- Short bracket at the foot of a weight tower, carrying the pulley that turns a rope from level to upright.
- Welded to the outer side of a 120 mm deep post. Datum: that side of the post, at the middle of its depth.
- The pulley's two 5 mm cheeks stand on its top, 75 mm above the floor. They are 29 mm apart, centred 43 mm out from the post, and run from 53 mm in front of the datum to 13 mm behind it.
- The axle's nuts reach 84.5 mm out.
- The rope pulls 1.05 kN up, at the middle of the post's depth, and 1.05 kN forward, 91 mm above the floor.
- A 5 mm floor plate lies partly beneath.
- Feet and mops knock against it. 300 a year.
- The main frame uses 50 × 120 × 3 mm box tube.

The cheeks need a flat seat at least 66 mm long and 39 mm wide. An offcut of the 50 × 120 × 4 mm S235 tube that the tower's sill is cut from, laid flat, gives both. It matches the post's depth, and with its top at 75 mm its underside is 25 mm above the floor, clear of the floor plate.

The stub as a whole is hardly loaded: the upward pull at 43 mm gives 45 N·m, about 2 MPa in the tube. The thin top works far harder. The front ends of the cheeks come within 3 mm of the tube's side wall, which holds them, but the two pulls together lift the top 16 mm behind the datum, just past the cheeks' rear ends. Taken as a strip 102 mm wide, hinged at side walls 116 mm apart, the top bears 1050 × 74 / 116 × 45 = 30 N·m at the cheeks' rear ends, 45 mm from the rear wall. At 4 mm thick that is about 111 MPa, and S235 yields at 235. The main frame's 3 mm tube would bear nearly 200 MPa there: too little in hand for a weld that is pulled at every press.

The stub is 102 mm long, so it reaches 17 mm beyond the axle's nuts and takes knocks before they do. Both ends are square saw cuts: one is welded to the post, the other takes a standard ribbed plug. The plug's designer is asked for the size that suits a 4 mm wall, with a bore of 42 × 112 mm. It is powder coated with the tower.

The part in CadQuery (millimetres):

```python
"""Pulley stub, stood on end: z runs out from the post's side, x is its height and y its depth."""

import cadquery as cq

TUBE_W, TUBE_D, WALL, CORNER = 50, 120, 4, 5
STUB_L = 102


def box_section(length, w=TUBE_W, h=TUBE_D, wall=WALL):
    outer = (
        cq.Workplane("XY")
        .rect(w, h)
        .extrude(length)
        .edges("|Z")
        .fillet(CORNER)
    )
    inner = (
        cq.Workplane("XY")
        .rect(w - 2 * wall, h - 2 * wall)
        .extrude(length)
        .edges("|Z")
        .fillet(CORNER - wall)
    )
    return outer.cut(inner)


result = box_section(STUB_L)
```
